A robot's connector box holds water couplings next to sockets and battery cells. We want a wall on each side of the water bay, so that a leak runs out through the floor drains.

Take the inner bottom corner at the robot's side as zero, in mm. The inside is 102 deep and 239 high. The roof is level for 77, then falls at 60° to 196 high at the rear frame. The box is 3 mm steel sheet, with 4.5 inside radii at its folds: bottom and top on the robot's side, and in the roof. Its rear frame is 6 mm thick. One wall crosses a cable opening in the robot's side, 22 to 197 high.

The water couplings are centred 54 high. One thin two-core battery lead must cross the bay; bought grommets for 12 mm holes are in stock. There is no load beyond splashing water. Two per robot, so 2,000 a year.

A leak must not creep past the edges, so the wall follows the inside of the box all round and is welded wherever it meets metal. At the cable opening one wall's edge stays free, and spray can get round it. It is flat S235, laser-cut, 3 mm thick like the shell, so both sides of that weld heat alike; at the 6 mm rear frame the arc is held more on the frame. A folded box can come out some 0.5 tight, and a wall of the full 102 by 239 would then jam. So the outline lies 0.3 inside the box's all round, at 101.4 by 238.4; the weld fills that gap. The three corners that meet folds have a 4.2 radius inside the folds' 4.5, which keeps the gap even.

The only opening is the 12 mm hole for the battery lead. It sits 214 high and 43 from the robot's side, 25 under the roof. That is 160 above the water couplings, and the drained floor keeps water from ever standing that high. The grommet protects the lead from the cut edge.

With no folds and a single hole, the same piece serves on both sides of the bay.

The model, in OpenSCAD:

```openscad
// Box partition. x runs away from the robot, y up and z through the sheet; the brief's zero lies at x = 377, y = 8.

$fn = 96;
eps = 0.01;

BASE_REAR = 374;
BOX_BOTTOM = 5;
BOX_TOP = 250;
BOX_DEPTH = 105;
BOX_ROOF = 82;
BOX_SLOPE = 60;
BOX_T = 3;
BOX_REAR = BASE_REAR + BOX_DEPTH;
BOX_ROUND = 2.5 * BOX_T;  // outside radius of the box's corners
LEAD_HOLE = [420, 222];
LEAD_HOLE_D = 12;
PARTITION_PLAY = 0.3;  // all round, as a folded box can come out some 0.5 tight; the weld fills it

// The box's outside, drawn past the rear so that the corners there stay sharp when cut
module box_outline(past = 20) {
    polygon([
        [BASE_REAR, BOX_BOTTOM],
        [BOX_REAR + past, BOX_BOTTOM],
        [BOX_REAR + past, BOX_TOP - (BOX_DEPTH + past - BOX_ROOF) * tan(BOX_SLOPE)],
        [BASE_REAR + BOX_ROOF, BOX_TOP],
        [BASE_REAR, BOX_TOP]
    ]);
}

module partition_outline() {
    intersection() {
        offset(r = BOX_ROUND - BOX_T - PARTITION_PLAY)
            offset(delta = -BOX_ROUND)
                box_outline();
        translate([BASE_REAR, BOX_BOTTOM])
            square([BOX_DEPTH - PARTITION_PLAY, BOX_TOP - BOX_BOTTOM]);
    }
}

difference() {
    linear_extrude(BOX_T)
        partition_outline();
    translate([LEAD_HOLE[0], LEAD_HOLE[1], -eps])
        cylinder(d = LEAD_HOLE_D, h = BOX_T + 2 * eps);
}
```
